Four of these parts carry the plastic top cover of an indoor robot, one near each corner. Each stands on an 8 mm steel base plate, where an M6 × 20 countersunk screw with thread lock comes up from below, and its top must be 229 mm above the plate. There a cover foot with a 6 mm floor is held by an M6 × 16 screw with a nylon patch from above, which is undone at every battery change. One of the four passes through a 22 mm hole in an electronics tray 140 mm above the plate. The cover weighs about 2 kg and is handled by its edges; 1,200 posts are needed a year.

The cover's screw is undone again and again, and its torque could turn a post, round or hexagonal, on its single foot screw. The cover then hides the post from any spanner, so the foot screw must hold it: by its thread lock, and by 8 N m against 4 N m on the cover's screw. Hexagon bar can be held with a spanner while the foot screw is tightened, before the cover goes on, and needs no milled flats.

6061 bar of 16 mm across flats measures 18.5 mm across corners, so it passes the tray's 22 mm hole with about 1.8 mm to spare all round. A 2 kg cover hardly loads it.

The bar is sawn, then faced to 229 mm and tapped M6 at both ends. Each thread is 14 mm deep. The lower screw enters by 20 − 8 = 12 mm and the upper by 16 − 6 = 10 mm, so neither bottoms out.

The model, in build123d:

```python
"""Cover post."""

import math
from build123d import *

POST_AF = 16
POST_TOP = 262
BASE_Z = 25
PLATE_T = 8
FLOOR = BASE_Z + PLATE_T
PITCH = {3: 0.5, 4: 0.7, 5: 0.8, 6: 1.0, 8: 1.25}
LOW = (Align.CENTER, Align.CENTER, Align.MIN)


def rod(d, z0, z1, points=((0, 0),), mode=Mode.ADD):
    with Locations(*[(x, y, min(z0, z1)) for x, y in points]):
        Cylinder(d / 2, abs(z1 - z0), align=LOW, mode=mode)


def bore(d, z0, z1, points=((0, 0),)):
    rod(d, z0, z1, points, Mode.SUBTRACT)


def blind_tap(d, z0, z1, points=((0, 0),)):
    """A thread from z0 to z1, with three pitches of tap drill behind it."""
    bore(d, z0, z1, points)
    bore(d - PITCH[d], z1, z1 + math.copysign(3 * PITCH[d], z1 - z0), points)


COVER_POST_H = POST_TOP - FLOOR

with BuildPart() as p:
    with BuildSketch():
        RegularPolygon(POST_AF / 2, 6, major_radius=False)
    extrude(amount=COVER_POST_H)
    blind_tap(6, 0, 14)
    blind_tap(6, COVER_POST_H, COVER_POST_H - 14)

result = p.part
```
